The two folding blades of a drone's propeller swing on pins that stand on the motor's rotating bell. A part across the top must tie the pins together, so that they do not bend outward.

What it meets, measured from the tops of the pins' sleeves on the motor's axis:
- two M8 button screws, 34 mm either side of the axis, heads 14 mm across, which press it down on 12 mm sleeves 15.6 mm long;
- on some motors a fixed post, 25 mm across, that comes up through the middle, and a fixed collar, 42 mm across, that begins 10.4 mm up.

Each blade pulls outward with 4.8 kN at 2,500 rpm, 7.5 mm above the sleeve's foot. The part spins in spray and dust, and must let a blade be changed. The yearly need is 240,000.

With the pin held at both ends, the top takes 4.8 × 7.5 / 15.6 = 2.3 kN from each blade. The two pulls are opposite, so the part is a tension link with a hole in its middle for the post.

I die-cast it in A380 and ream only the two 8.1 mm screw holes, because their spacing decides how the pins share the load. It is 100 mm long, 26 mm wide at the ends and about 45 mm in the middle. There the hole, 30 mm at its narrowest, leaves 2.4 mm all round the post. The metal beside it comes to about 97 mm², so the average stress is 2,300 / 97 = 24 MPa.

The plate is 7 mm thick, which keeps 3.4 mm from the fixed collar. Round each screw it is sunk to 5 mm, so the heads sit lower. One plain shape serves every motor, with or without the post. Paint protects it.

CAD program (CadQuery, mm):

```python
"""Blade clamp. Ties the two pivots together; with its screw out, a blade slides out sideways with its sleeve and washers."""

import cadquery as cq

BLADE_PIN = 34
CLAMP_T = 5
PIN_BORE = 8.1
PINS = [(s * BLADE_PIN, 0) for s in (1, -1)]

outline = (
    cq.Sketch()
    .polygon([(-50, -13), (0, -23), (50, -13), (50, 13), (0, 23), (-50, 13), (-50, -13)])
    .vertices("<X or >X")
    .fillet(11)
    .reset()
    .vertices("<Y or >Y")
    .fillet(30)
    .reset()
)

clamp = (
    cq.Workplane("XY")
    .placeSketch(outline)
    .extrude(CLAMP_T + 2, taper=5)
    # Drafted recesses, narrowing downward from the top face
    .faces(">Z")
    .workplane(origin=(0, 0, CLAMP_T + 2))
    .circle(31 / 2)
    .cutBlind(-8, taper=5)
    .faces(">Z")
    .workplane(origin=(0, 0, CLAMP_T + 2))
    .pushPoints(PINS)
    .circle(23 / 2)
    .cutBlind(-2, taper=12)
    # Reamed pin holes
    .faces(">Z")
    .workplane(origin=(0, 0, CLAMP_T + 2))
    .pushPoints(PINS)
    .hole(PIN_BORE)
)

result = clamp
```
